A vertical slide needs a solid seat for the rubber buffer at each end of its travel. Datum: the column wall's face and the buffer's axis, which runs parallel to the wall, 50 mm off it.

The buffer is 80 across, with an M12 stud 35 long. In the worst case the drive's peak of 25 kN and the arm's weight of 4.9 kN press on it together. The wall is mild steel, 19 thick, and can be drilled and tapped.

The seat sits in a channel of the moving carriage. One channel side passes 43 from the buffer's axis, a ball screw's surface lies 92 away on the other side, and the channel's floor is 160 from the wall. The same piece must serve upside down at the other end. Four a year; greasy but dry.

30 kN acts 50 mm off the wall, so the seat must resist sliding and a tilting moment of 1.5 kN m. A plain milled block of C45 does both, without welds that would warp the guides' wall.

It is 100 deep, 80 wide and 120 long. The width carries the whole buffer and leaves 3 mm to the carriage. Four M12 x 100 screws of class 10.9 go through to the wall, 80 apart along the load. At about 59 kN preload each, friction between clean, degreased faces holds 4 x 59 x 0.15 = 35 kN. Tilting adds 1500 / 100 / 2 = 7.5 kN to each of the two far screws.

The heads sink 15 mm into the front face. The buffer's M12 thread runs down the middle, 10 mm clear of the screw holes at ±23. The block is symmetrical across its width, so it works either way up.

The part in build123d (millimetres):

```python
"""Stop block. The wall's face lies on x = 145, the buffer's axis on x = 195 and y = 0, and the buffer sits on the face z = 0."""

import math
from functools import cache
from typing import NamedTuple
from build123d import *

UP, DOWN, AHEAD, BACK, LEFT, RIGHT = (Vector(v) for v in ((0, 0, 1), (0, 0, -1), (1, 0, 0), (-1, 0, 0), (0, 1, 0), (0, -1, 0)))
HERE = Location()
CUT = Mode.SUBTRACT
THREAD = {3: (0.5, 2.5, 3.4, 6.5, 5.5, 2.5), 4: (0.7, 3.3, 4.5, 8.2, 7, 3), 5: (0.8, 4.2, 5.5, 9.5, 8.5, 4), 6: (1, 5, 6.6, 11.5, 10, 5),
          8: (1.25, 6.8, 9, 15, 13, 6), 10: (1.5, 8.5, 11, 18, 16, 8), 12: (1.75, 10.2, 13.5, 21, 18, 10), 16: (2, 14, 17.5, 26, 24, 14),
          20: (2.5, 17.5, 22, 33, 30, 17)}
WASHER = {8: (8.4, 16, 1.6), 10: (10.5, 20, 2), 12: (13, 24, 2.5), 16: (17, 30, 3)}  # ISO 7089, 300 HV: bore, outside, thickness


def grid(xs, ys, zs):
    return [Vector(x, y, z) for x in xs for y in ys for z in zs]


def both(*values):
    return [s * v for v in values for s in (-1, 1)]


def toward(point, way):
    return Plane(origin=point, z_dir=way).location


def turn(place, way):
    return (place * Pos(way)).position - place.position


class Bolts(NamedTuple):
    """A pattern of screws: their points on the joint face, and the way to their heads."""
    points: list
    way: Vector
    m: int
    length: int
    grip: float  # from the joint face to the heads
    sunk: float = 0  # depth of the counterbores
    button: bool = False
    washer: bool = False

    def at(self, place):
        return self._replace(points=[(place * Pos(p)).position for p in self.points], way=turn(place, self.way))

    def seats(self):
        return [toward(p, self.way) for p in self.points]

    @property
    def head(self):
        return self.grip + (WASHER[self.m][2] if self.washer else 0)

    @property
    def depth(self):
        return math.ceil(self.length - self.head + 1.5 * THREAD[self.m][0])


FRONT_X = (126, 145)
STOP = (100, 80, 120)
BUFFER_STUD = Bolts([Vector(195, 0, 0)], UP, 12, 35, 0)
STOP_BOLTS = Bolts(grid([FRONT_X[1]], both(23), [-20, 20 - STOP[2]]), AHEAD, 12, 100, STOP[0] - 15, 15)


def block(x, y, z, mode=Mode.ADD):
    """A box between these limits; one number means that far to each side."""
    x, y, z = (v if isinstance(v, (tuple, list)) else (-v, v) for v in (x, y, z))
    with Locations((sum(x) / 2, sum(y) / 2, sum(z) / 2)):
        Box(abs(x[1] - x[0]), abs(y[1] - y[0]), abs(z[1] - z[0]), mode=mode)


def rod(d, z0, z1, at=(HERE,), mode=Mode.ADD):
    with Locations(*[(Pos(a) if isinstance(a, Vector) else a) * Pos(0, 0, (z0 + z1) / 2) for a in at]):
        Cylinder(d / 2, abs(z1 - z0), mode=mode)


def bore(d, z0, z1, at=(HERE,)):
    rod(d, z0, z1, at, CUT)


def clearance(bolts, fitted=0):
    _, _, hole, sink, _, _ = THREAD[bolts.m]
    bore(fitted or hole, 0, bolts.grip, bolts.seats())
    if bolts.sunk:
        bore(WASHER[bolts.m][1] + 2 if bolts.washer else sink, bolts.grip, bolts.grip + bolts.sunk, bolts.seats())


def tapped(bolts, through=0):
    """Threads for the pattern: through so much, or blind with the tap drill two pitches deeper."""
    pitch, drill = THREAD[bolts.m][:2]
    bore(bolts.m, -(through or bolts.depth), 0, bolts.seats())
    if not through:
        bore(drill, -bolts.depth - math.ceil(2 * pitch), -bolts.depth, bolts.seats())


@cache
def make_stop_block():
    with BuildPart() as stop:
        block((FRONT_X[1], FRONT_X[1] + STOP[0]), STOP[1] / 2, (-STOP[2], 0))
        clearance(STOP_BOLTS)
        tapped(BUFFER_STUD)
    return stop.part


result = make_stop_block()
```
